- Clamps a top jaw onto the serrated base of a lathe chuck, and locates it sideways.
- Datum: underside of the base's slot lips, z = 0.
- Base slot: 14 mm wide above the datum; below it 21.5 mm wide and 7 mm deep, open at the outer end.
- Top jaw: its own 14 mm slot spans z = 10.5 to 15.5.
- Two M12 screws of class 12.9, 25 mm apart, reach down to z = -3.5 and must not press on the slot's floor.
- Tightened to 100 N m, each screw pulls about 42 kN.
- Normally the outer screw sits 24 mm inside the slot's open end. The setter may move the jaw 13.5 mm outward, and the nut must stay wholly in the slot.
- 9,000 a year; coolant.

Two screws pull 84 kN on the narrow shoulders. The head is 20.5 mm wide under a 14 mm slot, so 3.25 mm bears on each side. Over 45 mm of length that makes 84,000 / (2 x 3.25 x 45) = 287 MPa, which calls for quenched and tempered 42CrMo4. The nut is milled from flat bar, and its neck is ground after hardening.

The length of 45 mm leaves 10 mm beyond each screw's centre. After a 13.5 mm shift the nut is still 0.5 mm inside the slot's end; a longer one would stick out.

The neck is 13.96 mm wide and rises 14 mm, so it reaches 3.5 mm into the top jaw and keeps it in line. It also gives the screws 17.5 mm of thread, about one and a half diameters. The threads run right through, which makes them easy to tap and clean.

The model, in CadQuery:

```python
"""T-nut. Its origin is on the shoulders, midway between the screws."""

import cadquery as cq

LEAD_IN = 0.5
PLAY = 0.04  # ground sliding fits
SLOT_W = 14
JAW_SCREW_M = 12
JAW_SCREW_PITCH = 25
TNUT_L, TNUT_H, TNUT_HEAD_W, TNUT_HEAD_H = 45, 20.5, 20.5, 6.5


def mirrored(half):
    return half + [(-u, v) for u, v in reversed(half)]


neck = (SLOT_W - PLAY) / 2
result = (
    cq.Workplane("YZ")
    .polyline(mirrored([(TNUT_HEAD_W / 2, -TNUT_HEAD_H), (TNUT_HEAD_W / 2, 0), (neck, 0),
                        (neck, TNUT_H - TNUT_HEAD_H)]))
    .close()
    .extrude(TNUT_L / 2, both=True)
    .faces(">Z").edges().chamfer(LEAD_IN)
    .faces(">Z").workplane()
    .pushPoints([(-JAW_SCREW_PITCH / 2, 0), (JAW_SCREW_PITCH / 2, 0)])
    .hole(JAW_SCREW_M)
)
```
